- Job: the core of a knuckle servo. It carries the wheel bearings, motor, gears and lower shaft bearing.
- Datum: steering axis x = y = 0, servo underside z = 0, mm.
- Bottom case meets it at z = 8.3, cover at z = 20.8; both 32.0 × 16.6 from y = −12.4, corners R1.5 front, R5 rear.
- Two wheel bearings 5 × 10 × 4 on the x axis at z = 13.9, flush with the sides, changed by hand.
- Shaft bearing 3 × 6 × 2, underside z = 19.4.
- Motor Ø10 at (−1.6, 11.3), front face z = 14.7, nose Ø3.5, M1.6 screws at (−2.80, 14.59) and (−3.85, 8.62).
- Gear supports Ø2, pressed in up to z = 15.9, at (2.92, 9.69), (0.37, 13.93), (−1.13, 7.11). On the last, a wheel Ø7.26 turns at z = 18.9 to 20.1.
- M1.6 screws at (±6.5, −6.3); cover dowels Ø2.98 at (±5.9, 16.1).
- Output gear Ø12.06 on the steering axis from z = 20.4, hollowed Ø9 up to z = 21.6 to clear the shaft bearing's boss.
- Axle tube Ø6 on the wheel bearings' axis, pressed in between them.
- Sensor board 6.5 × 12.0 × 0.8, y = −8.3 to 3.7, top face z = 17.8, M1.6 screw at (0, −6.3).
- Control board 1.0 thick, upright, rear face y = −8.5; its tab, 5.4 wide, goes up through the deck to z = 19.2.
- Lead's grommet in a front notch 3.0 × 5.2, centred on x = 0, z = 6.2, and shared with the bottom case.
- Wheel load 3.9 N, 20 outboard. 2,000 yearly.

The wheel bearings, motor and lower gear supports must line up with one another, so they share one piece, milled from 6061-T6. The gear deck and all its seats are cut in one set-up, and the part is anodised.

Each wheel bearing has a whole bore, 10.008 mm, which lets it slip in by hand. Behind it a relief of 8.4 mm, 0.4 mm deep, keeps the shoulder off the inner ring. The bore leaves 0.6 mm of metal above the lower seam, and about 0.3 mm at the outer face, where two chamfers meet.

The motor hangs under a deck 1.2 mm thick, which also holds the gear supports. The motor's screw heads sit in counterbores 0.4 mm deep.

The shaft bearing stands in a 7.4 mm boss. The wheel at (−1.13, 7.11) needs a 7.6 mm room, and this cuts the boss to 0.4 mm beside the bearing. That is the price of a short gear train. The dowel holes are 3.0 mm, for 0.02 mm of play.

CAD program (FreeCAD, mm):

```python
"""Middle case."""

import math
import FreeCAD as App
import Part
from FreeCAD import Vector

CASE_L = 32.0
CASE_W = 16.6
FRONT = -12.4
REAR, SIDE = FRONT + CASE_L, CASE_W / 2
FRONT_R, REAR_R = 1.5, 5.0
LOW_SEAM, HIGH_SEAM, SEAM_CHAMFER = 8.3, 20.8, 0.15
CASE = [(SIDE, FRONT, FRONT_R), (SIDE, REAR, REAR_R)]
SCREW_D = 1.6
SCREW_CLEAR = 1.7
FRONT_SCREW_X, FRONT_SCREW_Y = 6.5, -6.3
FRONT_SCREWS = [(s * FRONT_SCREW_X, FRONT_SCREW_Y) for s in (1, -1)]
REAR_SCREW_X = 5.9
REAR_SCREW_Y = 16.1
REAR_SCREWS = [(s * REAR_SCREW_X, REAR_SCREW_Y) for s in (1, -1)]
SPIGOT_D = 3.0
SPIGOT_HOLE_END = 14.4
SPIGOT_BOSS_R = 1.9
WALL, CORNER, LEAD_IN, THIN_LEAD_IN = 0.8, 1.55, 0.3, 0.15  # the thin lead-in is for walls under 0.7
IN_SIDE, IN_FRONT, IN_REAR, IN_REAR_R = SIDE - WALL, FRONT + WALL, REAR - WALL, REAR_R - WALL
POST_X, POST_FRONT, POST_REAR = FRONT_SCREW_X - 1.6, FRONT_SCREW_Y - 1.6, FRONT_SCREW_Y + 1.6  # metal round the front screws
WELL_UNDER, WELL_FLOOR, DECK_UNDER, DECK_LOW, DECK_TOP = 14.7, 15.9, 17.8, 18.6, 19.5
BOSS_TOP, BOSS_D, TONGUE_TOP, TONGUE_W = 21.3, 7.4, 20.1, 3.0
WELL_FRONT, CHANNEL_X, SEAT_WALL_Y = 5.4, 3.3, 5.7
SENSOR_RECESS_TOP, SENSOR_RECESS_FRONT, SENSOR_RECESS_REAR = 18.7, -4.6, 2.8
WHEEL_ROOM_D = 7.6
SPIGOT_BOSS_X, SPIGOT_BOSS_Y = REAR_SCREW_X - SPIGOT_BOSS_R, REAR_SCREW_Y - SPIGOT_BOSS_R
AROUND_SPIGOTS = [(IN_SIDE, SPIGOT_BOSS_Y, CORNER), (SPIGOT_BOSS_X, SPIGOT_BOSS_Y, SPIGOT_BOSS_R), (SPIGOT_BOSS_X, IN_REAR, CORNER)]
CAVITY_FRONT = [(IN_SIDE, IN_FRONT, CORNER), (IN_SIDE, POST_FRONT, CORNER), (5.3, POST_FRONT, 1.0), (CHANNEL_X, -SEAT_WALL_Y, 1.0)]
CAVITY = [*CAVITY_FRONT, (CHANNEL_X, SEAT_WALL_Y, 1.0), (IN_SIDE, SEAT_WALL_Y, CORNER), (IN_SIDE, IN_REAR, IN_REAR_R)]
BOARD_BAY = [*CAVITY_FRONT, (CHANNEL_X, WELL_FRONT - WALL, CORNER)]
SENSOR_RECESS = [(CHANNEL_X, SENSOR_RECESS_FRONT, CORNER), (CHANNEL_X, SENSOR_RECESS_REAR, CORNER)]
DECK_POCKET = [(IN_SIDE, IN_FRONT, CORNER), (IN_SIDE, POST_FRONT, CORNER), (POST_X, POST_FRONT, 1.0), (POST_X, POST_REAR, 1.0), (IN_SIDE, POST_REAR, CORNER), *AROUND_SPIGOTS]
FRONT_POCKET = DECK_POCKET[:2]
GEAR_WELL = [(IN_SIDE, WELL_FRONT, CORNER), *AROUND_SPIGOTS]
WHEEL_BEARING = (5.0, 10.0, 4.0)
LOWER_BEARING = (3.0, 6.0, 2.0)
AXLE_Z, RELIEF_D, RELIEF_DEPTH = 13.9, 8.4, 0.4
LOWER_BEARING_Z = 19.4
CHIP_HOLE = 5.0
WHEEL_SEAT_D = WHEEL_BEARING[1] + 0.008  # the middle of H7: the bearings go in and come out by hand
TUBE_D = 6.0
MODULE = 0.3
MOTOR_TEETH, PINION_TEETH, WHEEL_TEETH, FINAL_TEETH, OUTPUT_TEETH = 8, 9, 24, 23, 39
MOTOR_CENTRES = MODULE * (MOTOR_TEETH + WHEEL_TEETH) / 2
CENTRES, FINAL_CENTRES, OUTPUT_CENTRES = (MODULE * (PINION_TEETH + teeth) / 2 for teeth in (WHEEL_TEETH, FINAL_TEETH, OUTPUT_TEETH))
GEAR_LEAD_IN = 0.1
MOTOR_AT, FOURTH_GEAR_ANGLE, SECOND_GEAR_ANGLE = (-1.6, 11.3), 99, 121
BUSH_D = 2.0
MOTOR_NOSE_D = 3.5
MOTOR_SCREW_R = 3.5
MOTOR_SCREW_ANGLES = (110, 230, 350)
MOTOR_SEAT = WELL_FLOOR - 0.4
MOTOR_COUNTERBORE = 2.6
CONTROL_BACK = -8.5
SLOT_L = 6.6
SLOT_W = 1.1
SLOT_Y = CONTROL_BACK - SLOT_W / 2
SENSOR_SCREW_Y = -6.3
GROMMET_Z = 6.2
NOTCH_W = 3.0
NOTCH_H = 5.2


def toward(start, distance, degrees):
    return (start[0] + distance * math.cos(math.radians(degrees)), start[1] + distance * math.sin(math.radians(degrees)))


def bearing_of(start, end):
    return math.degrees(math.atan2(end[1] - start[1], end[0] - start[0]))


def apex(a, b, from_a, from_b):
    """The point to the right of the line from a to b that lies so far from each."""
    base = math.dist(a, b)
    return toward(a, from_a, bearing_of(a, b) - math.degrees(math.acos((base**2 + from_a**2 - from_b**2) / (2 * base * from_a))))


FOURTH_GEAR_AT = toward((0, 0), OUTPUT_CENTRES, FOURTH_GEAR_ANGLE)
FIRST_PIN_AT = apex(FOURTH_GEAR_AT, MOTOR_AT, FINAL_CENTRES, MOTOR_CENTRES)
SECOND_GEAR_AT = toward(FIRST_PIN_AT, CENTRES, SECOND_GEAR_ANGLE)
DECK_HOLES = [FIRST_PIN_AT, SECOND_GEAR_AT, FOURTH_GEAR_AT]
MOTOR_THREADS = [toward((0, 0), MOTOR_SCREW_R, angle) for angle in MOTOR_SCREW_ANGLES]
MOTOR_SCREWS = [(MOTOR_AT[0] + x, MOTOR_AT[1] + y) for x, y in MOTOR_THREADS[:2]]


def line(a, b):
    return Part.LineSegment(a, b).toShape()


def arc(a, middle, b):
    return Part.Arc(a, middle, b).toShape()


def outline(half):
    """A symmetric outline from the corners (x, y, radius) of its right half."""
    corners = [*half, *[(-x, y, radius) for x, y, radius in reversed(half)]]
    points = [Vector(x, y, 0) for x, y, _ in corners]
    arcs = []
    for i, (x, y, radius) in enumerate(corners):
        point = points[i]
        back = (points[i - 1] - point).normalize()
        ahead = (points[(i + 1) % len(points)] - point).normalize()
        half_angle = back.getAngle(ahead) / 2
        reach = radius / math.tan(half_angle)
        inward = (back + ahead).normalize()
        arcs.append((point + back * reach, point + inward * (radius / math.sin(half_angle) - radius), point + ahead * reach))
    edges = []
    for i, (start, middle, end) in enumerate(arcs):
        edges.append(arc(start, middle, end))
        edges.append(line(end, arcs[(i + 1) % len(arcs)][0]))
    return Part.Face(Part.Wire(edges))


def bearing_boss():
    """The deck's boss for the lower bearing, with a tongue for the sensor screw."""
    r, x = BOSS_D / 2, TONGUE_W / 2
    centre = Vector(x + CORNER, -math.sqrt((r + CORNER) ** 2 - (x + CORNER) ** 2), 0)
    on_boss = centre * (r / (r + CORNER))
    on_side = centre - Vector(CORNER, 0, 0)
    middle = centre + (on_boss + on_side - centre * 2).normalize() * CORNER
    tip = Vector(x, SENSOR_SCREW_Y, 0)
    left_boss, left_side, left_middle, left_tip = (Vector(-p.x, p.y, 0) for p in (on_boss, on_side, middle, tip))
    return Part.Face(Part.Wire([
        arc(on_boss, Vector(0, r, 0), left_boss),
        arc(left_boss, left_middle, left_side),
        line(left_side, left_tip),
        arc(left_tip, Vector(0, SENSOR_SCREW_Y - x, 0), tip),
        line(tip, on_side),
        arc(on_side, middle, on_boss),
    ]))


def board_slot():
    x, r = (SLOT_L - SLOT_W) / 2, SLOT_W / 2
    a, b = Vector(-x, SLOT_Y - r, 0), Vector(x, SLOT_Y - r, 0)
    c, d = Vector(x, SLOT_Y + r, 0), Vector(-x, SLOT_Y + r, 0)
    return Part.Face(Part.Wire([
        line(a, b),
        arc(b, Vector(x + r, SLOT_Y, 0), c),
        line(c, d),
        arc(d, Vector(-x - r, SLOT_Y, 0), a),
    ]))


def grommet_notch():
    """The notch in the front wall, with a lead-in at each side of the seam."""
    x, half = NOTCH_W / 2, NOTCH_H / 2
    side = [(x, GROMMET_Z - half), (x, LOW_SEAM - LEAD_IN), (x + LEAD_IN, LOW_SEAM), (x, LOW_SEAM + LEAD_IN), (x, GROMMET_Z + half)]
    points = [Vector(px, FRONT + 2 * WALL, pz) for px, pz in [*side, *[(-x, z) for x, z in reversed(side)]]]
    return Part.Face(Part.makePolygon([*points, points[0]])).extrude(Vector(0, -4 * WALL, 0))


def prism(face, low, high):
    """A flat profile raised from one height to another."""
    return face.translated(Vector(0, 0, low)).extrude(Vector(0, 0, high - low))


def hole(at, top, bottom, diameter):
    return Part.makeCylinder(diameter / 2, top - bottom, Vector(at[0], at[1], bottom))


def lead_in_cone(at, diameter, size, direction):
    """A 45 degree lead-in at the mouth of a hole that runs in the given direction."""
    return Part.makeCone(diameter / 2 + size, diameter / 2, size, at, direction)


DOWN = Vector(0, 0, -1)

case = prism(outline(CASE), LOW_SEAM, HIGH_SEAM)
seam_edges = [e for e in case.Edges if abs(e.CenterOfMass.z - (LOW_SEAM + HIGH_SEAM) / 2) > 1]
case = case.makeChamfer(SEAM_CHAMFER, seam_edges)
# under the deck: boards and motor
case = case.cut(prism(outline(CAVITY), LOW_SEAM, WELL_UNDER))
case = case.cut(prism(outline(BOARD_BAY), WELL_UNDER, DECK_UNDER))
case = case.cut(prism(outline(SENSOR_RECESS), DECK_UNDER, SENSOR_RECESS_TOP))
case = case.cut(grommet_notch())
# on the deck: gears and the lower shaft bearing
case = case.cut(prism(outline(DECK_POCKET), DECK_TOP, HIGH_SEAM))
case = case.cut(prism(outline(FRONT_POCKET), DECK_LOW, DECK_TOP))
case = case.cut(prism(outline(GEAR_WELL), WELL_FLOOR, DECK_TOP))
boss = prism(bearing_boss(), DECK_TOP, TONGUE_TOP)  # the tongue lies under the output gear
boss = boss.fuse(Part.makeCylinder(BOSS_D / 2, BOSS_TOP - TONGUE_TOP, Vector(0, 0, TONGUE_TOP)))
case = case.fuse(boss).removeSplitter()
case = case.cut(hole(FOURTH_GEAR_AT, BOSS_TOP, DECK_LOW, WHEEL_ROOM_D))
case = case.cut(prism(board_slot(), DECK_UNDER, DECK_LOW))
slot_edges = [
    e for e in case.Edges
    if abs(e.CenterOfMass.z - DECK_UNDER) < 0.01
    and abs(e.CenterOfMass.x) < SLOT_L / 2
    and abs(e.CenterOfMass.y - SLOT_Y) < SLOT_W / 2 + 0.01
]
case = case.makeChamfer(LEAD_IN, slot_edges)
case = case.cut(hole((0, 0), BOSS_TOP, LOWER_BEARING_Z, LOWER_BEARING[1]))
case = case.cut(lead_in_cone(Vector(0, 0, BOSS_TOP), LOWER_BEARING[1], THIN_LEAD_IN, DOWN))
case = case.cut(hole((0, 0), BOSS_TOP, DECK_UNDER, CHIP_HOLE))
case = case.cut(hole((0, SENSOR_SCREW_Y), TONGUE_TOP, DECK_UNDER, SCREW_D))
for x, y in DECK_HOLES:
    case = case.cut(hole((x, y), WELL_FLOOR, WELL_UNDER, BUSH_D))
    case = case.cut(lead_in_cone(Vector(x, y, WELL_FLOOR), BUSH_D, GEAR_LEAD_IN, DOWN))
case = case.cut(hole(MOTOR_AT, WELL_FLOOR, WELL_UNDER, MOTOR_NOSE_D))
for at in MOTOR_SCREWS:
    case = case.cut(hole(at, WELL_FLOOR, WELL_UNDER, SCREW_CLEAR))
    case = case.cut(hole(at, WELL_FLOOR, MOTOR_SEAT, MOTOR_COUNTERBORE))
case = case.cut(lead_in_cone(Vector(*MOTOR_AT, WELL_UNDER), MOTOR_NOSE_D, THIN_LEAD_IN, Vector(0, 0, 1)))
for at in FRONT_SCREWS:
    case = case.cut(hole(at, HIGH_SEAM, LOW_SEAM, SCREW_CLEAR))
for x, y in REAR_SCREWS:
    case = case.cut(hole((x, y), HIGH_SEAM, SPIGOT_HOLE_END, SPIGOT_D))
    case = case.cut(lead_in_cone(Vector(x, y, HIGH_SEAM), SPIGOT_D, THIN_LEAD_IN, DOWN))
# two like seats for the wheel bearings, relieved for the inner rings
for s in (1, -1):
    mouth, inward = Vector(s * SIDE, 0, AXLE_Z), Vector(-s, 0, 0)
    case = case.cut(Part.makeCylinder(WHEEL_SEAT_D / 2, WHEEL_BEARING[2], mouth, inward))
    case = case.cut(lead_in_cone(mouth, WHEEL_SEAT_D, THIN_LEAD_IN, inward))
    case = case.cut(Part.makeCylinder(RELIEF_D / 2, WHEEL_BEARING[2] + RELIEF_DEPTH, mouth, inward))
    case = case.cut(Part.makeCylinder(TUBE_D / 2, SIDE, mouth, inward))

result = case.removeSplitter()
Part.show(result)
```
